Base of a charging dock on the floor against a skirting board. Sizes in mm from the base's back face (called the wall), the centreline and the floor.

- It stops a 1 kg tracked rover with its nose 89 from the wall. The nose is 81 wide from 6 to 8.5 above the floor, and 44 wide above that.
- The docked rover's tracks lie 48 to 79 off centre and reach to 71.5 from the wall. They must not touch the base, or they would climb it. Side frames start 43.5 off centre. All of this can be 7.5 off to either side.
- Two 16 mm guide tubes lie along it, 97.5 off centre, axes 20 high, each with a 3.5 wood screw 16 from the wall.
- Contact strips sit 15 high, with 2.9 screws 14 off centre, 40 and 54 from the wall.
- A rail has 2.9 screws 30 off centre, 14 from the wall.
- Push: about 5 N. Five a year.

The base has to meet the hull yet stay clear of the tracks, so its outline is a T. A nose 60 mm wide reaches out to 89 mm from the wall. The shoulders stop at 58 mm, 13 mm short of the tracks. With the rover 7.5 mm off centre, its side frame still passes 6 mm from the nose.

Planed pine 15 mm thick puts the contacts at their height and overlaps the rover's nose by 9 mm. It holds wood screws directly, without inserts. The blank is sawn 216 x 89 mm, and one set-up then cuts the outline, grooves and pilot holes.

The inner corners have a 10 mm radius, so a stout cutter can make them; the nose's front corners are chamfered by 3 mm.

Each tube lies in a round groove 3 mm deep, which sets its direction while one screw holds it. Pilots are 2.5 mm for the tubes and 2 mm for the rest.

CAD program (CadQuery, mm):

```python
"""Dock plank. Underside at z = 0; the back face (the wall) is at y = 146, and the nose points toward -y."""

import cadquery as cq

DECK_FRONT = 57
CONTACT_X = 14
PLANK_L, PLANK_T, PLANK_BACK, GROOVE_DEPTH = 216, 15, 146, 3
BUFFER_W, BUFFER_EDGE, SHOULDER_Y, SHOULDER_R = 60, 3, 88, 10  # the plank's nose stops the rover's hull while the tracks are still free
PLANK_W = PLANK_BACK - DECK_FRONT
TUBE_D = 16
TUBE_X = 97.5
TUBE_SCREW_Y = 130
TUBE_Z = PLANK_T - GROOVE_DEPTH + TUBE_D / 2
RAIL_SCREW_X = 30
RAIL_SCREW_Y = 132
LEAF_SCREW_YS = (92, 106)
WOOD_PILOT_29 = 2
WOOD_PILOT_35 = 2.5
SIDES = (-1, 1)  # left, right


def plank_pilots():
    return [
        (WOOD_PILOT_35, [(s * TUBE_X, TUBE_SCREW_Y) for s in SIDES]),
        (WOOD_PILOT_29, [(s * RAIL_SCREW_X, RAIL_SCREW_Y) for s in SIDES] + [(s * CONTACT_X, y) for s in SIDES for y in LEAF_SCREW_YS]),
    ]


nose = cq.Workplane("XY", origin=(0, DECK_FRONT, 0)).box(BUFFER_W, PLANK_W, PLANK_T, centered=(True, False, False))
shoulder_corners = cq.selectors.BoxSelector(
    (-BUFFER_W / 2 - 1, SHOULDER_Y - 1, 0), (BUFFER_W / 2 + 1, SHOULDER_Y + 1, PLANK_T)
)
plank = (
    cq.Workplane("XY", origin=(0, SHOULDER_Y, 0))
    .box(PLANK_L, PLANK_BACK - SHOULDER_Y, PLANK_T, centered=(True, False, False))
    .union(nose)
    .edges("|Z")
    .edges(shoulder_corners)
    .fillet(SHOULDER_R)
    .faces("<Y")
    .edges("|Z")
    .chamfer(BUFFER_EDGE)
)

tubes = (
    cq.Workplane("XZ", origin=(0, PLANK_BACK, 0))
    .pushPoints([(s * TUBE_X, TUBE_Z) for s in SIDES])
    .circle(TUBE_D / 2)
    .extrude(PLANK_W)
)
plank = plank.cut(tubes)

for d, places in plank_pilots():
    plank = plank.cut(cq.Workplane("XY").pushPoints(places).circle(d / 2).extrude(PLANK_T))

result = plank
```
